- Holds an inspection window against the inside of a switchgear door, so that the cable space can be seen with the door shut.
- Datum: the window's middle, on the door's inner face.
- The window has a flange 96 mm wide, 156 mm high and 4 mm thick. From behind, its hollow for viewing measures 75 x 135 mm.
- Above and below it, two steel strips are fixed to the door, also 4 mm thick. They cover z = 79 to 93 and -79 to -93, and have M4 threads at x = ±30, z = ±86.
- Room: ±90 mm in width, ±110 mm in height, and 15 mm behind the door.
- Load: a hand that presses the pane inward, taken as 50 N.
- Dusty, unheated room; this side is not seen in service.
- Needed: 2,400 a year.

The window's flange must be pressed evenly, without drilling the plastic. A flat ring lies across flange and strips, and screws only into the strips. As drawn, it doesn't press: both are equally thick, so it holds the flange without squeezing it, and tolerances may leave the window a few tenths of a millimetre loose. Soft foam tape, 1 mm thick, must be added between the ring's side bars and the flange: it fills such a gap, and where there is none, tape and bars give way.

It is cut by laser from 2 mm galvanised sheet. Nobody sees it in service, so it is left unpainted.

The outline, 96 x 188 mm, matches the flange's width and reaches 1 mm past the strips. Four 4.5 mm holes at x = ±30, z = ±86 let M4 screws find their threads.

The opening is 72 x 132 mm. It covers only 1.5 mm of the hollow on each side, and leaves side bars 12 mm wide. If these alone take the 50 N, each bends with 25 N x 172 mm / 8 = 0.54 N m. Over 12 x 2² / 6 = 8 mm³ that is 67 MPa, well within mild steel's yield.

The model, in FreeCAD:

```python
"""Window frame, drawn flat: y is the brief's z, and z = 0 is its rear face, 6 mm behind the door's inner face."""

import FreeCAD as App
import Part
from FreeCAD import Vector

SHEET = 2  # the ring's thickness
CLEAR = {3: 3.4, 4: 4.5, 5: 5.5, 6: 6.6, 8: 9, 10: 11, 12: 13.5}
WINDOW_W = 80
WINDOW_H = 140
WINDOW_LAP = 8
WINDOW_T = 4
WINDOW_FRAME_H = 188
WINDOW_SCREW_X = 30
WINDOW_STRIP_Z = (-86, 86)


def both_sides(x, others):
    return [(u * x, v) for u in (-1, 1) for v in others]


def rounded_plate(w, h, r):
    plate = Part.makeBox(w, h, SHEET, Vector(-w / 2, -h / 2, 0))
    corners = [e for e in plate.Edges if e.BoundBox.ZLength > SHEET / 2]
    return plate.makeFillet(r, corners)


frame = rounded_plate(WINDOW_W + 2 * WINDOW_LAP, WINDOW_FRAME_H, 4)
opening = rounded_plate(WINDOW_W - 2 * WINDOW_T, WINDOW_H - 2 * WINDOW_T, 2)
holes = [
    Part.makeCylinder(CLEAR[4] / 2, SHEET, Vector(x, y, 0))
    for x, y in both_sides(WINDOW_SCREW_X, WINDOW_STRIP_Z)
]

result = frame.cut([opening] + holes)
Part.show(result)
```
